At the top of a knee damper, the rod has to push on a cross pin in the knee head. From the pin's centre, the head's fork is 13.6 mm wide, with its floor 9.8 mm ahead, its roof 10.5 mm above, and 4.1 mm radii between roof and sides. The pin is 8 mm thick and turns in a lined bush 10 mm outside and 12 mm long. The rod comes from below: 6 mm thick up to 23.5 mm under the centre, then M5, ending 11.6 mm under it in a flat 4 mm point with a 1.6 mm centre hole. This piece is tightened onto it at 4 N m, with thread locker. At full stroke the damper's top face comes within 28.5 mm of the pin's centre. Thrust is up to 6.8 kN, and the head turns through 136° about the pin. Make 1,500 a year for damp, greasy surroundings.

The head turns round this piece with little room on every side, so its outline should be the same at every angle. A ball of 9.5 mm radius does that and clears the fork's floor by 0.3 mm. Two flats cut it to 13 mm, 0.3 mm free on each side.

The bush sees 6,840 / (8 × 12) = 71 MPa and has 4.5 mm of steel outside it in the middle and 1.9 mm at the flats.

The rod's point pushes on the floor of the hole, so the thrust enters above the thread. The 7.5 mm shank round it carries only the tightening and the pull, and 1.25 mm of wall round the thread is enough; the unloaded mouth keeps 0.7 mm. The floor takes about 650 MPa, which calls for hardened steel. The shank ends 25 mm below the pin and stays 3.5 mm clear of the damper.

Stainless 420 is turned as a ball on a shank, milled flat, hardened, and ground where the bush is pressed in.

The model, in build123d:

```python
"""Rod eye."""

import math
from typing import NamedTuple
from build123d import *

def tan(degrees):
    return math.tan(math.radians(degrees))


ROD_D = 6
ROD_THREAD = 5
ROD_THREAD_LENGTH = 9.5
ROD_PILOT = 1.5
ROD_POINT = 2.4
EYE_R, EYE_HALF, EYE_SHANK_D, EYE_REACH, EYE_BUSH_D = 9.5, 6.5, 7.5, 25, 10


def outline(points, plane=Plane.XY, corners=None):
    """A closed outline. (u, v, r) is reached by an arc, counterclockwise if r is positive; corners: {place in the list: radius}."""
    edges = []
    for a, b in zip(points, points[1:] + points[:1]):
        start, end = Vector(*a[:2]), Vector(*b[:2])
        if len(b) > 2:
            chord = end - start
            rise = math.copysign(abs(b[2]) - math.sqrt(max(b[2] ** 2 - chord.length**2 / 4, 0)), b[2])
            edges.append(Edge.make_three_point_arc(start, (start + end) / 2 + Vector(chord.Y, -chord.X).normalized() * rise, end))
        else:
            edges.append(Edge.make_line(start, end))
    if sum(a[0] * b[1] - b[0] * a[1] for a, b in zip(points, points[1:] + points[:1])) < 0:
        edges = [Edge.make_line(e @ 1, e @ 0) if e.geom_type == GeomType.LINE else Edge.make_three_point_arc(e @ 1, e @ 0.5, e @ 0) for e in reversed(edges)]
    face = Face(Wire(edges))
    for k, radius in (corners or {}).items():
        face = face.fillet_2d(radius, [min(face.vertices(), key=lambda v: math.dist((v.X, v.Y), points[k][:2]))])
    return plane * face


def half_section(points):
    """What is revolved about z: (radius, height) round the section."""
    return outline(points, Plane.XZ)


class Drilling(NamedTuple):
    at: tuple
    along: tuple
    d: float  # a thread's major diameter
    depth: float  # of the full diameter
    pitch: float = 0
    thread: float = 0  # tapped length
    sink: float = 0
    reamed: bool = False
    flat: bool = False


def drilled(holes):
    """The room that each drill, tap and countersink takes."""
    rooms = []
    for hole in holes:
        r, core = hole.d / 2, (hole.d - hole.pitch) / 2
        mouth = [(hole.sink / 2, -1), (hole.sink / 2, 0), (r, hole.sink / 2 - r)] if hole.sink else [(r, -1)]
        thread = [(r, hole.thread), (core, hole.thread)] if hole.pitch else []
        points = [(0, -1), *mouth, *thread, (core, hole.depth), (0, hole.depth + (0 if hole.flat else core / tan(59)))]
        rooms.append(Plane(hole.at, z_dir=hole.along) * Solid.revolve(half_section(points), 360, Axis.Z))
    return rooms


def across(x, y, z, side=1):
    """A place whose z axis lies along the cross pin, toward one side."""
    return Location(Plane((x, y, z), x_dir=(1, 0, 0), z_dir=(0, side, 0)))


EYE_NECK, EYE_DEPTH = -math.sqrt(EYE_R**2 - (EYE_SHANK_D / 2) ** 2), ROD_PILOT + ROD_THREAD_LENGTH + ROD_POINT
EYE = [(0, -EYE_REACH), (EYE_SHANK_D / 2 - 0.3, -EYE_REACH), (EYE_SHANK_D / 2, 0.4 - EYE_REACH), (EYE_SHANK_D / 2, EYE_NECK), (EYE_R, 0, EYE_R), (0, EYE_R, EYE_R)]
EYE_MOUTH = Drilling((0, 0, -EYE_REACH), (0, 0, 1), ROD_D + 0.1, ROD_PILOT + 3.2, flat=True)
EYE_THREAD = Drilling((0, 0, -EYE_REACH), (0, 0, 1), ROD_THREAD, EYE_DEPTH, 0.8, EYE_DEPTH - 1.2, flat=True)

with BuildPart() as eye:
    revolve(half_section(EYE), Axis.Z)
    Box(30, 2 * EYE_HALF, 80, mode=Mode.INTERSECT)
    with Locations(across(0, 0, 0)):
        Cylinder(EYE_BUSH_D / 2, 20, mode=Mode.SUBTRACT)
    for room in drilled([EYE_MOUTH, EYE_THREAD]):
        add(room, mode=Mode.SUBTRACT)

result = eye.part
```
